A gearbox drives a water impeller at up to 120 rpm and 0.9 N m. If the impeller stops dead, the motor's inertia, 0.0035 kg m² as felt at the output, must not load the gearbox beyond 3 N m. Your part is the flexible link that prevents it.

It lies between two steel yokes, set at 90° to each other. Each yoke has two pegs on a 36 mm circle, so there are four pegs at 90°, pointing alternately up and down. A peg is 7 mm across and 4 mm high, stands on an 11 mm pad and is capped by a 12 mm washer, which clamps your part.

The shafts may be 0.5 mm out of line, and the lower one can rise 1.5 mm. All this turns in a 64 mm bore, in splash and at full speed under water, at 0 to 45 °C. One per machine, 100 a year.

The peak in a dead stop is 0.9 + 12.6 × √(k × 0.0035) N m, with k the stiffness in N m per radian. To stay under 3 N m, k must be below 8. Steel discs are far stiffer; rubber can do it. EPDM stands water and weather, and the disc is cut from flat sheet without a mould.

It is a ring, 46 mm outside and 26 mm inside, with four 18 mm eyes on the 36 mm circle. The links between the eyes do the stretching. I estimate 5 N m per radian, which gives a peak of 2.6 N m; this wants a test. The same links let the shafts sit out of line and the lower one rise.

The sheet is 5 mm thick, so the 4 mm pegs squeeze each eye by 20 percent and friction shares the load. The 6.8 mm holes grip the 7 mm pegs. Over the eyes it measures 54 mm, 5 mm clear of the bore.

The model, in build123d:

```python
"""Coupling disc. Each eye is clamped on a peg, between pad and washer. The links between them take up the yokes' offset and cushion a jam; drawn unsqueezed."""

import math
from build123d import *

PEG_PCD = 36
RUBBER_D, RUBBER_BORE, RUBBER_T = 46, 26, 5  # EPDM 50 Shore A: 5 N m a radian, 12 N a millimetre of offset and 2 N a millimetre along the shaft
RUBBER_EYE_D, RUBBER_HOLE, RUBBER_BLEND = 18, 6.8, 3


def turned(x, y, angle):
    a = math.radians(angle)
    return x * math.cos(a) - y * math.sin(a), x * math.sin(a) + y * math.cos(a)


def circle_of(pcd, count, start=0):
    return [turned(pcd / 2, 0, start + 360 * k / count) for k in range(count)]


PEG_PLACES = circle_of(PEG_PCD, 2)
EYE_PLACES = circle_of(PEG_PCD, 2 * len(PEG_PLACES))


def rubber_outline():
    """A ring with four eyes."""
    with BuildSketch() as outline:
        Circle(RUBBER_D / 2)
        Circle(RUBBER_BORE / 2, mode=Mode.SUBTRACT)
        with Locations(*EYE_PLACES):
            Circle(RUBBER_EYE_D / 2)
        fillet(outline.vertices().filter_by(lambda v: min(abs(v.X), abs(v.Y)) > 1), RUBBER_BLEND)
    return outline.sketch


with BuildPart() as disc:
    extrude(rubber_outline(), RUBBER_T)
    with Locations(*EYE_PLACES):
        Hole(RUBBER_HOLE / 2)

result = disc.part
```
